Two servo motors in each robot arm use this shaft; 600 are needed a year. Distances run from the motor's mounting face, positive toward the driven end.

- Driven end: a gear with a Ø22 keyed bore, key 6 x 6 x 14, held by an M8 end screw: in one motor against a shoulder at +10, in the other against the shaft's end. The shaft ends at +28.
- Lip seal for Ø25, at +3 to +9.
- Front bearing 25 x 47 x 12, at -10 to +2.
- Magnet rotor, bore 40, at -54 to -14, bonded on.
- Rear bearing 17 x 35 x 10, at -68 to -58.
- Brake hub, bore 16, at -85 to -72, pressed on; 20 N m.
- Encoder hub, bore 14, at -103 to -94, bonded.
- Torque 12 N m continuous, 29 N m peak; about 3,000 rpm.
- Side load from the gear up to 1.25 kN at +20.

Every seat must run true to the others, because the encoder reads at one end what the gear does at the other. I turn the shaft from C45 bar and grind all seats between centres in one clamping. For this its encoder end has a 60° centre of Ø5, and the M8 hole a 60° mouth of Ø10. With plain ends it would be ground in a chuck, one end after the other, which sets the two off by some hundredths of a millimetre. C45 also lets the seal's land be hardened locally.

Diameters step down both ways from a Ø44 collar at -14 to -12, which stops the rotor, so each part slides on from its own end. Only the seal needs a thin fitting sleeve: the edge at +10 starts at Ø24, where its lip wants a lead from about Ø22.5, and the gear needs that shoulder. The rotor seat is 0.03 mm a side under its bore, for adhesive.

Strength is not the limit. The brake's 20 N m puts 25 MPa of shear on the Ø16 seat. At peak torque the key presses on its seat with 2.64 kN over 3.2 x 8 mm, 103 MPa. The gear's side load bends the Ø25 section at the front bearing to about 20 MPa. Below its mouth, the M8 thread is full from 2.9 to 15 mm deep.

The model, in FreeCAD:

```python
"""Large rotor shaft."""

import math
import FreeCAD as App
import Part
from FreeCAD import Vector

PITCH = {8: 1.25}
BEARINGS = {"6003": (17, 35, 10), "6005": (25, 47, 12)}
LEAD = 0.5
SLIP = 0.03  # a side, under the rotor's bore; half as much under the gear's
FIT = 0.012  # a side, under the encoder's bore
TIGHT = 0.006  # a side, on a bearing seat
PRESS = 0.02  # a side, on a press fit

STATOR = (-14, -54)
SCREW = 8
SEAT_R = 20
END_R = 11
KEY = 6
SHIELD = -71
BRAKE = 22
HUB_R = 8
CODE_R = 7

MOTOR_WALL = 10
MOTOR_SHOULDER = 10
MOTOR_TIP = 28
KEY_LENGTH = 14
ENCODER = 12
CENTRE, MOUTH, CENTRE_BORE = 5, 10, 2.5  # the seats are ground between a centre in the encoder's end and the mouth of the M8 hole
REAR_BEARING = 3
KEY_MIDDLE = (MOTOR_SHOULDER + MOTOR_TIP) / 2


def turn(corners):
    """Revolves a half section of (radius, z) corners about the z axis."""
    points = [Vector(r, 0, z) for r, z in corners]
    face = Part.Face(Part.makePolygon(points + points[:1]))
    return face.revolve(Vector(0, 0, 0), Vector(0, 0, 1), 360)


def tapped(top, size, depth):
    """A tapped hole down from top; the drill's cone stays."""
    thread, drill = size / 2, (size - PITCH[size]) / 2
    bottom = top - depth - 2.5 * PITCH[size]
    return turn([(0, top), (thread, top), (thread, top - depth), (drill, top - depth),
                 (drill, bottom), (0, bottom - drill * math.tan(math.radians(20)))])


def key_seat(radius, width, middle):
    """DIN 6885 A seat in a shaft, on its +x side."""
    r = width / 2
    low, high = middle - KEY_LENGTH / 2, middle + KEY_LENGTH / 2
    a, b = Vector(radius, -r, low + r), Vector(radius, -r, high - r)
    c, d = Vector(radius, r, high - r), Vector(radius, r, low + r)
    outline = Part.Wire([
        Part.LineSegment(a, b).toShape(),
        Part.Arc(b, Vector(radius, 0, high), c).toShape(),
        Part.LineSegment(c, d).toShape(),
        Part.Arc(d, Vector(radius, 0, low), a).toShape(),
    ])
    return Part.Face(outline).extrude(Vector(-0.6 * width, 0, 0))


def centre(end, mouth, inward):
    """A 60° centre in the end at z = end, inward being 1 or -1; the bore below it keeps the tip free."""
    cone = (mouth - CENTRE_BORE) / 2 / math.tan(math.radians(30))
    neck, bottom = end + inward * cone, end + inward * (cone + 3.5)
    return turn([(0, end), (mouth / 2, end), (CENTRE_BORE / 2, neck), (CENTRE_BORE / 2, bottom), (0, bottom)])


front = BEARINGS["6005"][0] / 2
rear, width = BEARINGS["6003"][0] / 2, BEARINGS["6003"][2]
top, bottom = STATOR
shoulder = SHIELD - BRAKE - 1
tail = SHIELD - BRAKE - ENCODER + 2

gear_r = END_R - SLIP / 2
front_r = front + TIGHT
rotor_r = SEAT_R - SLIP
rear_r = rear + TIGHT
brake_r = HUB_R + PRESS
encoder_r = CODE_R - FIT

shaft = turn([
    (0, MOTOR_TIP),
    (gear_r - LEAD, MOTOR_TIP),
    (gear_r, MOTOR_TIP - LEAD),
    (gear_r, MOTOR_SHOULDER),
    (front_r - LEAD, MOTOR_SHOULDER),
    (front_r, MOTOR_SHOULDER - LEAD),
    (front_r, -MOTOR_WALL),
    (front + 3, -MOTOR_WALL),
    (front + 3, top + 2),
    (SEAT_R + 2, top + 2),
    (SEAT_R + 2, top),
    (rotor_r, top),
    (rotor_r, bottom + LEAD),
    (rotor_r - LEAD, bottom),
    (rear + 2.5, bottom),
    (rear + 2.5, SHIELD + REAR_BEARING + width),
    (rear_r, SHIELD + REAR_BEARING + width),
    (rear_r, SHIELD - 1),
    (brake_r, SHIELD - 1),
    (brake_r, shoulder + 0.3),
    (brake_r - 0.3, shoulder),
    (encoder_r, shoulder),
    (encoder_r, tail + LEAD),
    (encoder_r - LEAD, tail),
    (0, tail),
])

shaft = shaft.cut(key_seat(END_R, KEY, KEY_MIDDLE))
shaft = shaft.cut(tapped(MOTOR_TIP, SCREW, 15))
shaft = shaft.cut(centre(MOTOR_TIP, MOUTH, -1))
shaft = shaft.cut(centre(tail, CENTRE, 1))

result = shaft.removeSplitter()
Part.show(result)
```
